The yoke links a camera gimbal's two axes: it rolls on one shaft and carries the other axis, tilt. Datum is where the axes cross; sizes are forward and up.

- Tilt: two flanged bearings, 13 mm outside, flanges on faces 7 mm either side of the roll axis.
- Roll: a 6 mm shaft enters from the front. Its bearing spacer ends at 31 forward; 10 mm of shaft is ours, with a 2 × 14 mm cross pin at 26 forward. The roll bearings sit in a fixed barrel, 18 mm outside, from 34 forward on.
- Tilt servo, from the left: case 36 × 15 mm centred at (9.5, −24), M3 lug screws at (31.5, −24) and (−12.5, −24).
- Left face: 4 mm stop pin at (−8.4, −9.4), 3 mm spring dowel at (18.8, −9.9).

Each drive peaks at 2.7 N m. A plate lies 48 mm below the axes; we roll 45° each way. Dry outdoor use. 20 a year.

All interfaces sit in one 14 mm slab, so I mill it from 6061 plate: outline, bore and servo window from the side, the shaft's hole from the front.

Both bearings share one through bore of 12.99 mm, which keeps them in line and grips their outer rings. The wall above it is 2.5 mm. The servo window has 0.2 mm play a side and 3.3 mm of metal below. The lug threads are 7 mm deep. The slab ends 35 mm below the axes, clear of the plate as it rolls.

The roll shaft is pressed into a 5.98 mm hole, 10 mm deep, and pinned. If the press fit slipped, 2.7 N m on the pin's two ends, 10 mm apart, would be 270 N on 2 × 4 mm of wall: 34 MPa.

The stop pin sits 10 mm deep, since it takes the end-of-travel knocks, and the spring's dowel 6 mm. Both are press fits in blind holes.

CAD program (FreeCAD, mm):

```python
"""Roll yoke.

The origin is on the tilt axis in the left face, 7 mm left of where the axes cross; x runs aft, y up and z to the left.
"""

import math
import FreeCAD as App
import Part
from FreeCAD import Vector

M3 = 3
M3_PITCH = 0.5
BREAK = 0.3  # lead-in chamfer
TIGHT = 0.02
REAM = 0.2
DOWEL_D = 3
HOUSING_T, BARREL_R, BARREL_L = 14, 9, 32  # slab thickness; radius and length of the fixed barrel round the roll bearings (the radius is also the yoke's height above the axes)
AXLE_D = 6
BEARING_OD = 13
FLANGE_T = 1.1
BEARING_BORE = BEARING_OD - 0.01
AXLE_SEAT = AXLE_D - TIGHT
SPACER_L = 1.9
STUB_L = 10
CROSS_PIN_D = 2
STUB_GAP = FLANGE_T + SPACER_L
MODULE = 0.5
WHEEL_TEETH = 72
PINION_TEETH = 24
CENTRES = MODULE * (WHEEL_TEETH + PINION_TEETH) / 2
WHEEL_Z = 15
WHEEL_W = 5
STOP_R = 12.6
STOP_ANGLE = 312
STOP_D = 4
STOP_L = 30
STOP_DEPTH = STOP_L - WHEEL_Z - WHEEL_W
WIRE_D = 1.7
FREE_R = 9.1
FREE_WRAP = 6.75 * 360
COIL_START = 150
TILT_WIND_UP = 30
SPRING_LEVERS = (18, 8.5)
ANCHOR_DEPTH = 6
SERVO = (36, 15, 29)
SERVO_X = -9.5
SERVO_CORNER = 2.5
SERVO_LUGS = 44
SERVO_PLAY = 0.2
LUG_THREAD = 7
ROLL_FACE_Y = 66
YOKE_NOSE = ROLL_FACE_Y - BARREL_L - STUB_GAP
YOKE_OUTLINE = ((7, BARREL_R, 9), (-10, BARREL_R, 8), (-14, 6.5, 6), (-YOKE_NOSE, 6.5, 1), (-YOKE_NOSE, -8, 3), (-36, -14, 3), (-36, -35, 3), (17, -35, 3), (17, -18, 6))
DOWN = Vector(0, 0, -1)


def polar(radius, angle, across=0):
    a = math.radians(angle)
    return radius * math.cos(a) - across * math.sin(a), radius * math.sin(a) + across * math.cos(a)


def rounded(corners):
    """A polygon of (x, y, corner radius)."""
    arcs = []
    for i, (x, y, radius) in enumerate(corners):
        corner = Vector(x, y, 0)
        back = (Vector(*corners[i - 1][:2]) - corner).normalize()
        ahead = (Vector(*corners[(i + 1) % len(corners)][:2]) - corner).normalize()
        half = back.getAngle(ahead) / 2
        reach = radius / math.tan(half)
        inward = (back + ahead).normalize()
        arcs.append((corner + back * reach, corner + inward * (radius / math.sin(half) - radius), corner + ahead * reach))
    edges = []
    for arc, following in zip(arcs, arcs[1:] + arcs[:1]):
        edges.append(Part.Arc(*arc).toShape())
        edges.append(Part.LineSegment(arc[2], following[0]).toShape())
    return Part.Face(Part.Wire(edges))


def blind_hole(d, depth, core, drilled, start, direction):
    """A tapped or reamed hole from start along direction, and the drilled hole that runs on under it."""
    hole = Part.makeCylinder(d / 2, depth, start, direction)
    drill = Part.makeCylinder(core / 2, drilled - depth, start + direction * depth, direction)
    tip = Part.makeCone(core / 2, 0, core / 2 * math.tan(math.radians(20)), start + direction * drilled, direction)
    return hole.multiFuse([drill, tip])


LUG_SCREWS = [(SERVO_X + side * SERVO_LUGS / 2, -CENTRES) for side in (-1, 1)]
STOP = polar(STOP_R, STOP_ANGLE)


def wound_coil(wind_up):
    """Radius and degrees of wrap of the spring as it is fitted."""
    wrap = FREE_WRAP + wind_up
    return round(FREE_R * FREE_WRAP / wrap, 1), wrap


def spring_dowels(wind_up, pose=0):
    """Where the dowels under the spring's legs stand: in the housing, and in the wheel."""
    radius, wrap = wound_coil(wind_up)
    radius += (WIRE_D + DOWEL_D) / 2
    return polar(radius, COIL_START, SPRING_LEVERS[0]), polar(radius, COIL_START - wrap + pose, -SPRING_LEVERS[1])


def servo_window():
    x = SERVO[0] / 2 + SERVO_PLAY
    y = SERVO[1] / 2 + SERVO_PLAY
    return rounded([(SERVO_X + i * x, -CENTRES + j * y, SERVO_CORNER + SERVO_PLAY) for i, j in ((-1, -1), (1, -1), (1, 1), (-1, 1))])


def make_housing(outline, wind_up):
    """One bore for two flanged bearings, the servo's window and lug threads, and the seats of the stop pin and the spring's dowel."""
    bore = BEARING_BORE / 2
    housing = rounded(outline).extrude(DOWN * HOUSING_T)
    housing = housing.cut(servo_window().extrude(DOWN * HOUSING_T))
    housing = housing.cut(Part.makeCylinder(bore, HOUSING_T, Vector(0, 0, 0), DOWN))
    housing = housing.cut(Part.makeCone(bore + BREAK, bore, BREAK, Vector(0, 0, 0), DOWN))
    housing = housing.cut(Part.makeCone(bore, bore + BREAK, BREAK, Vector(0, 0, BREAK - HOUSING_T), DOWN))
    for x, y in LUG_SCREWS:
        housing = housing.cut(Part.makeCylinder(M3 / 2, LUG_THREAD, Vector(x, y, 0), DOWN))
        housing = housing.cut(Part.makeCylinder((M3 - M3_PITCH) / 2, HOUSING_T, Vector(x, y, 0), DOWN))
    for spot, d, depth in ((STOP, STOP_D, STOP_DEPTH), (spring_dowels(wind_up)[0], DOWEL_D, ANCHOR_DEPTH)):
        housing = housing.cut(blind_hole(d - TIGHT, depth, d - REAM, depth + 1, Vector(*spot), DOWN))
    return housing


yoke = make_housing(YOKE_OUTLINE, TILT_WIND_UP)
yoke = yoke.cut(blind_hole(AXLE_SEAT, STUB_L, AXLE_D - REAM, STUB_L + 1, Vector(-YOKE_NOSE, 0, -HOUSING_T / 2), Vector(1, 0, 0)))
yoke = yoke.cut(Part.makeCylinder(CROSS_PIN_D / 2, HOUSING_T, Vector(STUB_L / 2 - YOKE_NOSE, 0, 0), DOWN))

result = yoke.removeSplitter()
Part.show(result)
```
